Each long side of a clean bench is closed by a clear pane that slides up and down in side guides. It hangs on two ropes with counterweights.

Datum: the middle of the opening, and the worktop's surface.
- The opening is 1340 mm wide and 550 mm high. When shut, the pane's lower edge stands 4.5 mm above the worktop, over a soft seal, and its top must lap behind the header.
- The guides' far walls are 714.2 mm from the middle. Runners 2 mm thick go on the pane's side edges, with 0.5 mm of play.
- The ropes hang 694 mm from the middle. Each pulls on a clamp with an M5 bolt in a 9.8 mm plastic bush, 35 mm below the pane's top edge.
- The counterweights allow 11 kg at most.
- UV-C light at 254 nm inside must not reach people. Wiped with ethanol.
- Knocks from ware must not leave sharp shards.
- 800 a year.

Soda-lime glass suits this pane well: it stops 254 nm light, takes ethanol and stays clear. Toughened, it breaks into blunt crumbs.

The guides give the width: 714.2 less 2 mm of runner and 0.5 mm of play is 711.7 mm each side, so 1423.5 mm. That laps the opening by 42 mm at either end. A height of 560 mm puts the top edge 14.5 mm behind the header.

At 5 mm thick the pane weighs 1.4235 x 0.56 x 0.005 x 2500 = 10.0 kg. At 6 mm it would be 12 kg, over the limit.

The two 10 mm holes sit on the rope lines, 35 mm below the top. They leave 12.8 mm of glass to the side edge, over twice the thickness, which toughening calls for. Corners have a 2 mm radius. The glass is cut, edged and drilled first and toughened last, since it can't be worked afterwards.

The model, in build123d:

```python
"""Sash. It lies flat, its lower edge on the x axis."""

from build123d import *

T = 1.21
T_PLATE = 4.76
CHAMBER_X = 670
GLASS = 5
SASH_H = 560
SASH_CORNER = 2
SHOE_WALL = 2
SHOE_PLAY = 0.5
SPACER_L = 15
BEARING_FACE = 3  # from the rope's plane to the spacer
ROPE_U = T + T_PLATE + SPACER_L + BEARING_FACE
GUIDE_WALL = 2.5
BORE = 2 * (ROPE_U - T - GUIDE_WALL)
SASH_W = 2 * (CHAMBER_X + ROPE_U + BORE / 2 - SHOE_WALL - SHOE_PLAY)
CLAMP_HOLE_Z = 35
GLASS_HOLE = 10
GLASS_HOLES = [(s * (CHAMBER_X + ROPE_U), SASH_H - CLAMP_HOLE_Z) for s in (-1, 1)]

with BuildPart() as sash:
    with BuildSketch():
        RectangleRounded(SASH_W, SASH_H, SASH_CORNER, align=(Align.CENTER, Align.MIN))
        with Locations(*GLASS_HOLES):
            Circle(GLASS_HOLE / 2, mode=Mode.SUBTRACT)
    extrude(amount=GLASS / 2, both=True)

result = sash.part
```
